- Closes the cable channel in the fork of a small camera turret, and is the left bearing of its tilting head.
- Datum: pan axis at the fork's underside; x forward, y left; mm.
- Fork: drum top at z = 30.4, with a slot 8.8 wide and 7 deep along y; left arm 13.6 wide, its inner face at y = 16; right arm from y = -14. A 2.2 screw comes from the rear at y = -5, z = 27.
- Head: axis at z = 52.9; side wall from y = 12.1 to 13.5, with a 12.25 bore. It needs about 0.2 of sideways float.
- Two flat leads cross from the head into the arm through this bearing. They bend over its front rim, from 70° below to 85° above the horizontal.
- The head tilts through 60°, and a knock pushes it against this side with 25 N.
- Ten a year.

One L-shaped piece does both jobs. The foot, 1.6 mm thick, lies on the drum; the upright, 2 mm thick, lies against the arm's inner face, and the arm backs it when the head is pushed over.

A hollow trunnion, 12 mm outside and 9.4 mm inside, carries the head and lets the leads through its middle. It reaches 0.9 mm past the head's wall. Where the leads bend over the rim, it is cut back to y = 12.6 and bevelled, and 0.9 mm of it still bears in the wall. A raised ring, 16 mm across and 0.3 mm high, is the sideways stop and leaves the head 0.2 mm.

A keel 8.5 mm wide plugs into the drum's slot and takes the screw, so a single screw is enough.

The part is printed in PETG on the back of its upright. The trunnion then stands upright on the bed and comes out round.

CAD program (OpenSCAD, mm):

```openscad
// Fork cover. The black L that closes the drum and the left arm; in the fork's coordinates.

$fn = 96;
eps = 0.01;

SLIP = 0.15;  // a side, where one print is pushed into another
LEAD_IN = 0.4;
SMALL = [2.2, 1.9, 2.5, 4.8];
DECK_Z = 76;
PLATE_T = 1.6;
PLATE_TOP = DECK_Z + PLATE_T;
FORK_Z = PLATE_TOP;  // the drum stands on the turret base, which is its greased thrust face
DRUM_H = 30.4;
ARM_W = 13.6;
ARM_IN = 14;
ARM_BOSS_R = 9.3;
CHANNEL_W = 8.8;
COVER_T = 1.6;
COVER_UP_T = 2;
PLUG_H = 6.5;
COVER_SCREW = [-6.6, -5, DRUM_H - 3.4];
TRUNNION_D = 12;
TRUNNION_BORE = 9.4;
TRUNNION_END = 11.2;
LEAD_GAP = 12.6;  // the trunnion is cut back where the leads cross its rim
LEAD_SWEEP = [-70, 85];
THRUST_D = 16;  // the head's sideways stop
THRUST_T = 0.3;
TILT_Z = 130.5;
ARM_H = TILT_Z - FORK_Z;

outer = ARM_IN + COVER_UP_T;

// A cylinder on the tilt axis between two values of y, or a cone to the diameter end.
module rod(y, d, end = undef) {
    translate([0, y[0], ARM_H])
        rotate([-90, 0, 0])
            cylinder(h = y[1] - y[0], d1 = d, d2 = is_undef(end) ? d : end);
}

// An XZ profile, extruded from the outer face inwards.
module from_outer(t) {
    translate([0, outer, 0])
        rotate([90, 0, 0])
            linear_extrude(t)
                children();
}

// A locating peg with a chamfered tip.
module trunnion() {
    hull() {
        rod([TRUNNION_END, ARM_IN + eps], TRUNNION_D - 2 * LEAD_IN);
        rod([TRUNNION_END + LEAD_IN, ARM_IN + eps], TRUNNION_D);
    }
}

// A hole with a lead-in at its mouth.
module trunnion_bore() {
    rod([0, outer + eps], TRUNNION_BORE);
    rod([outer - LEAD_IN - eps, outer + eps],
        TRUNNION_BORE - 2 * eps, TRUNNION_BORE + 2 * LEAD_IN + 2 * eps);
}

// where the leads cross the trunnion's rim, with a bevel for them
module gap() {
    fan = [for (a = [LEAD_SWEEP[0], 0, LEAD_SWEEP[1]])
        [TRUNNION_D * cos(a), ARM_H + TRUNNION_D * sin(a)]];
    intersection() {
        union() {
            rod([TRUNNION_END - eps, LEAD_GAP], 2 * TRUNNION_D);
            rod([LEAD_GAP - eps, LEAD_GAP + LEAD_IN + eps],
                TRUNNION_BORE + 2 * LEAD_IN + 2 * eps, TRUNNION_BORE - 2 * eps);
        }
        from_outer(outer)
            polygon(concat([[0, ARM_H]], fan));
    }
}

// the keel that plugs into the drum
module keel() {
    rotate([90, 0, 90])
        linear_extrude(CHANNEL_W - 2 * SLIP, center = true)
            polygon([
                [-10.5, DRUM_H + eps],
                [-10.5, DRUM_H - PLUG_H + 0.6],
                [-9.9, DRUM_H - PLUG_H],
                [outer - PLUG_H, DRUM_H - PLUG_H],
                [outer, DRUM_H - PLUG_H / 2],
                [outer, DRUM_H + eps]
            ]);
}

difference() {
    union() {
        translate([-ARM_W / 2, SLIP - ARM_IN, DRUM_H])
            cube([ARM_W, outer + ARM_IN - SLIP, COVER_T]);
        from_outer(COVER_UP_T) {
            translate([-ARM_W / 2, DRUM_H])
                square([ARM_W, ARM_H - DRUM_H]);
            translate([0, ARM_H])
                circle(ARM_BOSS_R);
        }
        // hollow trunnion for the head, and the keel that plugs into the drum
        rod([ARM_IN - THRUST_T, ARM_IN + eps], THRUST_D);
        trunnion();
        keel();
    }
    trunnion_bore();
    gap();
    translate(COVER_SCREW)
        rotate([0, 90, 0])
            cylinder(h = ARM_W, d = SMALL[1]);
}
```
